Forty hardened pins, 19.8 mm long and graded from 3.97 to 4.00 mm, form the fixed ring of a cycloidal reducer on an 80 mm circle. Design the case that holds them. Datum: its joint with the motor adapter, z = 0, up positive.

- Two discs work between z = −1.3 and 19 and sweep 78.8 mm diameter. They load the pins with 60 N m, 1.5 kN tangentially in all. The pins must not fall inward.
- Two bearings, 85 mm outside and 10 wide, sit directly above and below that space, in line with the pins.
- Adapter: 93 mm bore, 12 deep, to be sealed against grease.
- Neck ring at z = 32: 94.9 mm spigot, 2.5 long.
- Six M5 bolts pass through on a 103 circle from 0°.
- Old grease leaves from above the upper bearing, through an M8 × 1 port at 348°.

The unit passes a 122 mm opening. The shop cannot grind contoured profiles. 300 a year.

Pins and bearings must share one axis, and the grooves cannot be ground. The case is therefore turned from 42CrMo4 that is heat-treated as sold, so no hardening follows to distort it. The bearing seats are ground first. The pin holes are placed from them, reamed to 4.002 mm in solid metal, and only then opened into grooves.

The bore between the bearings is 79.2 mm. That clears the discs by 0.2 mm a side, yet lies inside the pin circle: each groove's mouth is 3.9 mm wide and keeps its pin. The bearings close the ends.

The lower seat sits inside the 11.3 mm long spigot, which saves height. A 90 × 2 O-ring runs round it, with 2.5 mm of wall under the groove. A 95 mm recess takes the neck ring. The outside is 114 mm, stepped to 111 at the top. A 3 mm hole beside the upper bearing leads down to the grease port.

CAD program (build123d, mm):

```python
"""Reducer case."""

from math import cos, hypot, radians, sin, tan
from build123d import *

CLEARANCE = {3: 3.4, 4: 4.5, 5: 5.5, 8: 9.0}
DRILL_POINT = 140
MOUTH = 0.3  # chamfer at the mouth of a hole
EDGE = 0.5  # chamfer of turned edges and lead-ins
PILOT_PLAY = 0.04
MAIN_PRESS = 0.02
DOWN, UP = -1, 1
Z_CASE = 128
Z_CARRIER = 147  # top of the room for the discs
Z_NECK_RING = 160
MAIN_BEARING = (65, 85, 10)  # 71813
NEEDLE_BEARING = (12, 16, 10)  # HK1210
CASE_O_RING = (90, 2)
O_GROOVE_W = 2.8  # for a cord of 2
PILOT_D = 95
STACK_CIRCLE = 103
STACK_BOLTS = 6
PINS = 40
PIN_CIRCLE = 80
PIN_D = 4
PIN_PLAY = 0.002
DISC_T = NEEDLE_BEARING[2]
DISC_GAP = 0.1
ROOM_H = 2 * DISC_T + 3 * DISC_GAP
Z_ROOM = Z_CARRIER - ROOM_H
CASE_D, CASE_STEP_D, CASE_STEP_H = 114, 111, 6
CASE_SPIGOT_D, CASE_GROOVE_Z = 93, -7.5
CASE_H = Z_NECK_RING - Z_CASE
CASE_LAND_D = 79.2  # inside the pin circle, so that the grooves keep the pins
PORT_D, PORT_PITCH, PORT_TAP, PORT_POINT = 8, 1, 9.5, 118  # grease ports, M8 x 1
INLET_ANGLE = 168
OUTLET_ANGLE, Z_OUTLET, OUTLET_D, OUTLET_R = INLET_ANGLE + 180, 148, 3, 45.5  # in the case, from above the upper main bearing


def polar(r, angle, centre=(0, 0)):
    return centre[0] + r * cos(radians(angle)), centre[1] + r * sin(radians(angle))


def on_circle(d, count, start=0, centre=(0, 0)):
    return [polar(d / 2, start + 360 * k / count, centre) for k in range(count)]


PIN_HOLES = on_circle(PIN_CIRCLE, PINS)
STACK_HOLES = on_circle(STACK_CIRCLE, STACK_BOLTS)


def at(points, z):
    return Locations(*[(x, y, z) for x, y in points])


def radial(r, angle, z):
    """A place on a round face, with its z pointing outward."""
    return Plane((*polar(r, angle), z), x_dir=(0, 0, 1), z_dir=(*polar(1, angle), 0)).location


def chamfered(rows):
    """Rows are the corners of a turned section: (diameter, z), or (diameter, z, chamfer)."""
    points = []
    for k, (d, z, *chamfer_size) in enumerate(rows):
        if not chamfer_size:
            points.append((d, z))
            continue
        for d2, z2, *_ in (rows[k - 1], rows[(k + 1) % len(rows)]):
            share = chamfer_size[0] / hypot((d2 - d) / 2, z2 - z)
            points.append((d + (d2 - d) * share, z + (z2 - z) * share))
    return points


def half_section(rows):
    with BuildSketch(Plane.XZ) as sketch:
        Polygon(*[(d / 2, z) for d, z in chamfered(rows)], align=None)
    return sketch.sketch


def hole(rows, way):
    """Cuts a hole of these (diameter, depth) steps at the current places."""
    section = Face(Wire.make_polygon([(d / 2, 0, way * depth) for d, depth in [(0, 0), *rows]]))
    add(Solid.revolve(section, 360, Axis.Z), mode=Mode.SUBTRACT)


def mouth_rows(d, mouth):
    return [(d + 2 * mouth, 0), (d, mouth)] if mouth else [(d, 0)]


def point_rows(d, depth, angle=DRILL_POINT):
    return [(d, depth), (0, depth + d / 2 / tan(radians(angle / 2)))]


def plain_hole(d, depth, way=DOWN, mouth=MOUTH):
    hole([*mouth_rows(d, mouth), (d, depth), (0, depth)], way)


def grease_port():
    core = PORT_D - PORT_PITCH
    hole([(PORT_D, 0), (PORT_D, PORT_TAP), (core, PORT_TAP), *point_rows(core, PORT_TAP + 2 * PORT_PITCH, PORT_POINT)], DOWN)


def o_ring_groove(ring, z, width=O_GROOVE_W):
    """The section of an outside groove."""
    return half_section([(ring[0], z), (ring[0] + 2 * ring[1], z), (ring[0] + 2 * ring[1], z + width), (ring[0], z + width)])


LAND_Z = (Z_ROOM - Z_CASE, Z_CARRIER - Z_CASE)
CASE_FOOT, CASE_MOUTH = LAND_Z[0] - MAIN_BEARING[2], LAND_Z[1] + MAIN_BEARING[2]
CASE_SEAT_D = MAIN_BEARING[1] - MAIN_PRESS
CASE_SECTION = [
    (CASE_LAND_D, LAND_Z[1]), (CASE_SEAT_D, LAND_Z[1]), (CASE_SEAT_D, CASE_MOUTH, EDGE), (PILOT_D, CASE_MOUTH), (PILOT_D, CASE_H, MOUTH),
    (CASE_STEP_D, CASE_H, MOUTH), (CASE_STEP_D, CASE_H - CASE_STEP_H), (CASE_D, CASE_H - CASE_STEP_H, EDGE), (CASE_D, 0, EDGE),
    (CASE_SPIGOT_D - PILOT_PLAY, 0), (CASE_SPIGOT_D - PILOT_PLAY, CASE_FOOT, 1), (CASE_SEAT_D, CASE_FOOT, EDGE), (CASE_SEAT_D, LAND_Z[0]), (CASE_LAND_D, LAND_Z[0])]

with BuildPart() as case:
    revolve(half_section(CASE_SECTION), Axis.Z)
    revolve(o_ring_groove(CASE_O_RING, CASE_GROOVE_Z), Axis.Z, mode=Mode.SUBTRACT)
    with at(PIN_HOLES, LAND_Z[0]):
        plain_hole(PIN_D + PIN_PLAY, ROOM_H, UP)
    with at(STACK_HOLES, CASE_H):
        plain_hole(CLEARANCE[5], CASE_H, mouth=0)
    with Locations(radial(CASE_D / 2, OUTLET_ANGLE, Z_OUTLET - Z_CASE)):
        grease_port()
    with at([polar(OUTLET_R, OUTLET_ANGLE)], CASE_MOUTH):
        hole([(OUTLET_D, 0), *point_rows(OUTLET_D, CASE_MOUTH + Z_CASE - Z_OUTLET)], DOWN)

result = case.part
```
